A film roller spins on a fixed upright rod; four such rollers in each wrapping machine make 600 rods a year. The roller is a tube with a 19 mm bore and a ball bearing of 12 x 21 x 5 at each end. With z = 0 under the lower bearing, the upper one lies from 510 to 515. The rod is held only at its ends: a foot presses on the lower bearing from below, and a collar takes the top, its underside at 516 and its seat on the rod's end at 520. The film pulls with up to 130 N, so 65 N at each bearing. Tube and rod may differ slightly in length. Indoors, some dust.

Since the film's pull arrives at the bearings, close to the held ends, strength isn't the question; seats and lengths are. I turn the rod from bright free-cutting bar of 14.3 mm, which clears the tube's bore by 2.4 mm all round.

The lower journal is 12 mm and ends 0.2 short of the bearing's face. An M8 screw through the foot therefore clamps the inner ring against the rod's shoulder, and this bearing locates the roller. The upper journal is 11.98, and its shoulder stops 1 mm below the bearing, so that bearing can slide when lengths differ.

The same upper journal runs on to z = 520 and pilots the collar. Both ends are tapped M8, 18 deep, so ordinary screws hold the rod and a fitter can take it out.

The model, in FreeCAD:

```python
"""Roller rod. z = 0 under the lower bearing, whose journal ends just short of its face, so that the foot clamps the inner ring."""

import math
import FreeCAD as App
import Part
from FreeCAD import Vector


def tan(degrees):
    return math.tan(math.radians(degrees))


PITCH = {3: 0.5, 4: 0.7, 5: 0.8, 6: 1, 8: 1.25, 10: 1.5, 12: 1.75, 20: 2.5}
BEARINGS = {6001: (12, 28, 8), 6204: (20, 47, 14), 6206: (30, 62, 16), 6801: (12, 21, 5), 6802: (15, 24, 5)}
ROLLER_TOP = 612
BRIGHT_Z = 95
ROD_D = 14.287
BRIGHT_SEAT_Z = BRIGHT_Z + 2
ROD_TOP = ROLLER_TOP + 5
JOURNAL_D, BEARING_FLOAT = BEARINGS[6801][0] - 0.02, 1  # f6: the upper bearing floats, the lower one locates the roller


def rod(d, length, z=0):
    """A round step along z, from z upward."""
    return Part.makeCylinder(d / 2, length, Vector(0, 0, z))


def tap(d, depth, z, way):
    """A blind thread on the axis, from z up (1) or down (-1), with the core drill's run-out."""
    core, end = (d - PITCH[d]) / 2, depth + 3 * PITCH[d]
    along = Vector(0, 0, way)
    thread = Part.makeCylinder(d / 2, depth, Vector(0, 0, z), along)
    run_out = Part.makeCylinder(core, end - depth, Vector(0, 0, z + way * depth), along)
    tip = Part.makeCone(core, 0, core / tan(59), Vector(0, 0, z + way * end), along)
    return thread.multiFuse([run_out, tip]).removeSplitter()


def break_edges(shape, *rims, size):
    """Chamfers the rims, each given as (diameter, z)."""
    rounds = [e for e in shape.Edges if isinstance(e.Curve, Part.Circle)]
    return shape.makeChamfer(size, [e for e in rounds if any(
        abs(2 * e.Curve.Radius - d) < 0.01 and abs(e.Curve.Center.z - z) < 0.01 for d, z in rims)])


length, (d, _, wide) = ROD_TOP - BRIGHT_SEAT_Z, BEARINGS[6801]
axle = rod(JOURNAL_D, length - wide, wide).multiFuse([
    rod(d, wide - 0.2, 0.2),
    rod(ROD_D, ROLLER_TOP - BRIGHT_SEAT_Z - 2 * wide - BEARING_FLOAT, wide),
]).removeSplitter()
axle = break_edges(axle, (d, 0.2), (JOURNAL_D, length), size=0.3)
axle = axle.cut(tap(8, 18, 0.2, 1))
axle = axle.cut(tap(8, 18, length, -1))

result = axle
Part.show(result)
```
